Three small blades turn under a robot mower. Something must keep feet and fingers from them at the sides, yet let standing grass in from ahead. It travels with the cutter. Datum: the underside of the motor's carrier, on the blade axis, down positive.

- Blades: they sweep 181 mm across; their lower face is at 25.5 mm.
- Disc: 152 mm across; nothing on it is higher than 16 mm.
- Hub: flange 44 mm across, from 10 to 16 mm. Motor screw heads reach radius 22 mm.
- Carrier: 92 mm across, with three blind holes for 3.9 mm screws at radius 34 mm, evenly spaced, one of them straight to the mower's left.
- A rubber flange 1.2 mm thick, from radius 40 mm outward, must be clamped against the carrier and sealed.
- Swivelling casters come within 108 mm of the axis.
- It may have to bear the mower's 74 N if it grounds. Wet grass, stones, hosing.
- 60,000 a year.

Grass has to enter at the front only, so the rim is of two kinds. At the sides and behind, a 2.6 mm wall reaches 5 mm below the blades, about 4 mm outside their sweep. Ahead stands a comb of 22 teeth, 2.4 mm thick at a 7.33 mm pitch: the gaps are 4.9 mm at the top.

A child's finger sets the pitch, for the blades pass about 4 mm behind the comb. The gaps widen to 5.2 mm at the teeth's ends, too narrow even for the 5.6 mm test finger of the smallest children. With 15 teeth at an 11 mm pitch they would be 8.6 mm at the top and 8.9 mm at the ends, and let a child's test finger of 8.6 mm through. The price is that the teeth fill 33% of the front at the top, instead of 22%.

PP-GF30 is tough, takes up little water and moulds in two plates, with wall and comb drawn in one direction.

The bowl is 3 mm thick and 202 mm across its brim, 7 mm inside the casters' reach. Its centre bears straight on the carrier. From radius 39 mm it steps down by 1.2 mm, so the screws clamp plastic on plastic and the step sets the gap for the rubber; a 0.3 mm bead presses into it.

The middle opening clears the motor's screw heads. A collar hangs round the hub's flange, overlapping it by 3.5 mm, to slow clippings on their way to the shaft.

The part in build123d (millimetres):

```python
"""Blade guard. z points up from the blades' lower face, so the carrier's underside is at z = 25.5; x points ahead."""

import math
from build123d import *

CUT = Mode.SUBTRACT
DRAFT = 1
FAR = 450
LARGE = (3.1, 4.4, 8.2)
CUP_R = 46
CUP_Z = (25.5, 111)
GUARD_SCREW_R = 34
GUARD_R = 97
GUARD_WALL = 3
GUARD_EAVES, GUARD_DROP, GUARD_BRIM, COMB_PITCH, COMB_TEETH, COMB_TOOTH = 4, 5, 4, 7.33, 22, 2.4
BELLOWS_FLANGE = 1.2
RIDGE = 0.3


def slope(degrees):
    return math.tan(math.radians(degrees))


def polar(r, degrees):
    return r * math.cos(math.radians(degrees)), r * math.sin(math.radians(degrees))


def lengthwise(edges, x0, x1):
    """A front view (y, z), drawn out along x."""
    return Solid.extrude(Plane.YZ.offset(x0) * Face(Wire(edges)), (x1 - x0, 0, 0))


def lines(*points):
    return [Edge.make_line(a, b) for a, b in zip(points, points[1:])]


def cone(x, y, z0, z1, d, draft=DRAFT):
    """A round boss or hole that is d across at z1 and widens toward z0."""
    plane = Plane((x, y, z0), z_dir=(0, 0, 1 if z1 > z0 else -1))
    if not draft:
        return Solid.make_cylinder(d / 2, abs(z1 - z0), plane)
    return Solid.make_cone(d / 2 + abs(z1 - z0) * slope(draft), d / 2, abs(z1 - z0), plane)


def pad(xs, ys, z0, z1, r=0, draft=DRAFT):
    """A block with round corners that spans xs and ys at z1 and widens toward z0."""
    wires = []
    for z, grow in ((z0, abs(z1 - z0) * slope(draft)), (z1, 0)):
        wire = Wire.make_rect(abs(xs[1] - xs[0]) + 2 * grow, abs(ys[1] - ys[0]) + 2 * grow, Plane(((xs[0] + xs[1]) / 2, (ys[0] + ys[1]) / 2, z)))
        wires.append(Face(wire).fillet_2d(r + grow, wire.vertices()).outer_wire() if r else wire)
    return Solid.make_loft(wires, ruled=True) if draft else Solid.extrude(Face(wires[0]), (0, 0, z1 - z0))


def turned(*profile, x=0, y=0):
    """A profile (r, z), revolved about an upright axis."""
    return Solid.revolve(Plane.XZ * Face(Wire(lines(*profile, profile[0]))), 360, Axis.Z).translate((x, y, 0))


def wedge(y, width, z_wide, draft=0.6):
    """A slice across y that has this width at z_wide and narrows downward (upward, if draft is negative)."""
    half = lambda z: width / 2 + (z - z_wide) * slope(draft)
    return lengthwise(lines(*[(y + side * half(z), z) for side, z in ((1, z_wide - 60), (1, z_wide + 60), (-1, z_wide + 60), (-1, z_wide - 60), (1, z_wide - 60))]), -FAR, FAR)


def ridge(r, z):
    """A bead that presses into the rubber flange."""
    return turned((r - 1.2, z - 0.5), (r - 1.2, z), (r - 0.7, z + RIDGE), (r + 0.7, z + RIDGE), (r + 1.2, z), (r + 1.2, z - 0.5))


def guard_screws():
    return [polar(GUARD_SCREW_R, 90 + 120 * k) for k in range(3)]


top, w, seat, eaves = CUP_Z[0], GUARD_WALL, BELLOWS_FLANGE, GUARD_EAVES
inner, brim, half = GUARD_R - 2.6, GUARD_R + GUARD_BRIM, (COMB_TEETH - 1) * COMB_PITCH / 2
with BuildPart() as guard:
    add(turned((23.6, top), (CUP_R - 7, top), (CUP_R - 6.8, top - seat), (CUP_R + 2, top - seat), (CUP_R + 12, top - 10), (GUARD_R - 15, top - 10), (GUARD_R - 2, eaves + 2.5), (brim - 0.05, eaves + 2.5),
               (brim, eaves), (GUARD_R - 4, eaves), (GUARD_R - 16.2, top - 10 - w), (CUP_R + 11, top - 10 - w), (CUP_R + 1, top - seat - w), (CUP_R - 7.5, top - seat - w), (CUP_R - 7.7, top - w),
               (25.6, top - w), (25.3, 12), (23.9, 12)))
    # A wall reaches below the blades at both sides and behind; ahead, a comb lets the grass in, and its gaps keep a child's finger out
    ahead = pad((0, 2 * brim), (-half, half), -GUARD_DROP - 1, eaves + 1)
    add(turned((inner, eaves + 0.5), (GUARD_R, eaves + 0.5), (GUARD_R - 0.2, -GUARD_DROP), (inner + 0.2, -GUARD_DROP)) - ahead)
    comb = turned((inner - 0.2, eaves + 0.5), (brim - 0.3, eaves + 0.5), (GUARD_R + 1, 0.2 - GUARD_DROP), (inner + 0.1, 0.2 - GUARD_DROP)) & pad((0, 2 * brim), (-brim, brim), -20, 20, draft=0)
    add([comb & wedge(k * COMB_PITCH - half, COMB_TOOTH, eaves, DRAFT) for k in range(COMB_TEETH)])
    add(ridge(CUP_R - 3, top - seat))
    add([cone(x, y, top - 4, top + 1, LARGE[1], 0) for x, y in guard_screws()], mode=CUT)

result = guard.part
```
